In a wafer handler, a small turntable holds a 150 mm silicon wafer by vacuum and spins it past a sensor that finds its flat. Heights are from the wafer's underside, down being negative.

- Drive: a motor shaft 5 mm in diameter with a 2 mm vacuum passage through it, ending at -14.5. The motor's deck lies at -31.5.
- The joint to the shaft must be airtight and keep its height.
- A conveyor bar with a 24 mm hole moves up and down round the part, between -20 and +1.
- A paddle comes within 19 mm of the axis, between -4.5 and -1.5.
- Wafer 28 g, turned at 360°/s, reached in 0.05 s without slip. Vacuum is 70 kPa below atmosphere.
- The face must not shed particles or mark silicon.
- Clean room; 60 a year.

The 24 mm hole in the conveyor bar limits the head, so I make it 22 mm in diameter, which leaves 1 mm all round. A recess 18 mm across and 0.4 mm deep spreads the vacuum: 254 mm² x 0.07 MPa = 18 N on a land 2 mm wide.

At friction 0.2 and a 10 mm radius this holds 36 N mm. Spinning the wafer up takes 7.9e-5 kg m² x 126 rad/s² = 10 N mm, so it does not slip.

Below the head the body narrows to 14 mm and ends at -26, 5.5 mm above the deck. A 5.03 mm bore takes 11.5 mm of shaft, with 1 mm free above the shaft's end, so the height can be set before an M3 screw at -21 fixes it. Retaining compound in the 0.03 mm gap seals the joint. A 2 mm hole links bore and recess.

Everything but the screw hole is round, so it is turned from 6061. Anodising gives the face a hard skin.

The model, in FreeCAD:

```python
"""Aligner spindle."""

import FreeCAD as App
import Part
from FreeCAD import Vector

HUB_BORE = 5.03
X = Vector(1, 0, 0)
Z = Vector(0, 0, 1)


def turned(corners):
    """An outline of (radius, z) revolved about z."""
    points = [Vector(r, 0, z) for r, z in corners]
    face = Part.Face(Part.makePolygon(points + points[:1]))
    return face.revolve(Vector(0, 0, 0), Z, 360)


spindle = turned([(HUB_BORE / 2, -26), (7, -26), (7, -4), (11, -3), (11, 0), (9, 0), (9, -0.4), (1, -0.4), (1, -12.9), (HUB_BORE / 2, -13.5)])
spindle = spindle.cut(Part.makeCylinder(3 / 2, 8, Vector(0, 0, -21), X))

result = spindle.removeSplitter()
Part.show(result)
```
